- Closes the flat middle of a vehicle's front, between the two side skins.
- Datum: vehicle centre line and the ground.
- Side skins: 2 mm sheet, edges at ±95.4 mm, lower edge 33 mm up. The deck's underside is 157 mm up.
- A depth camera, an oblong of 92 x 24 mm, looks out 68 mm up. Its bracket is held by M5 screws at ±75 mm, 97 mm up.
- The status face of a safety scanner, 60 mm wide and 139 to 156 mm up, must be readable from in front.
- An M5 screw 43 mm up joins the shell to the chassis.
- A bumper in front takes most knocks.
- 200 a year; painted with the shell.

With the bumper taking the knocks, this is a flat cover with openings, so it is laser-cut from 2 mm DC01 to match the skins and needs no bend. At 190 mm wide it leaves a 0.4 mm seam on each side for welding. It fills the height from 33 to 157 mm.

The camera's opening is 93 x 25 mm, half a millimetre of air all round. The scanner's status face ends 1 mm below the deck, where a closed window would leave a useless sliver of metal. The opening is therefore a notch, 78 mm wide and 21 mm deep, that the deck closes from above.

Bracket screws get 5.5 mm holes. The chassis screw gets 6 mm, since the shell's feet are set to height there. Tumbling breaks the edges before welding and paint.

The part in build123d (millimetres):

```python
"""Nose panel, drawn lying flat: x runs across from the centre line, y is the height above the ground, and the outer face lies on z = 0."""

from build123d import *

END_FLAT = 95
SKIN_T, SKIN_FOOT = 2, 33
DECK_Z = 162
LID_T = 5
STATUS_W, STATUS_Z = 78, 136
EYE_W, EYE_H, EYE_Z = 92, 24, 68  # depth camera
EYE_SCREW_Y, EYE_SCREW_Z = 75, 97
SKIN_SCREW_Z = 43
CLEAR = {3: 3.4, 4: 4.5, 5: 5.5, 6: 6.6, 8: 9, 10: 11, 12: 13.5}
SIDES = ENDS = (-1, 1)
UP = (Align.CENTER, Align.CENTER, Align.MIN)
CUT = Mode.SUBTRACT


def rounds(d, z0, z1, points=((0, 0),), on=Plane.XY, mode=Mode.ADD):
    with Locations(*[on.location * Pos(x, y, (z0 + z1) / 2) for x, y in points]):
        Cylinder(d / 2, abs(z1 - z0), mode=mode)


def holes(d, z0, z1, points=((0, 0),), on=Plane.XY):
    rounds(d, z0, z1, points, on, CUT)


with BuildPart() as panel:
    with BuildSketch():
        with Locations((0, SKIN_FOOT)):
            Rectangle(2 * END_FLAT, DECK_Z - LID_T - SKIN_FOOT, align=UP[1:])
        with Locations((0, STATUS_Z + 20)):
            RectangleRounded(STATUS_W, 40, 3, mode=CUT)
        with Locations((0, EYE_Z)):
            SlotOverall(EYE_W + 1, EYE_H + 1, mode=CUT)
    extrude(amount=-SKIN_T)
    holes(CLEAR[5], -SKIN_T, 0, [(s * EYE_SCREW_Y, EYE_SCREW_Z) for s in SIDES])
    holes(CLEAR[5] + 0.5, -SKIN_T, 0, [(0, SKIN_SCREW_Z)])

result = panel.part
```
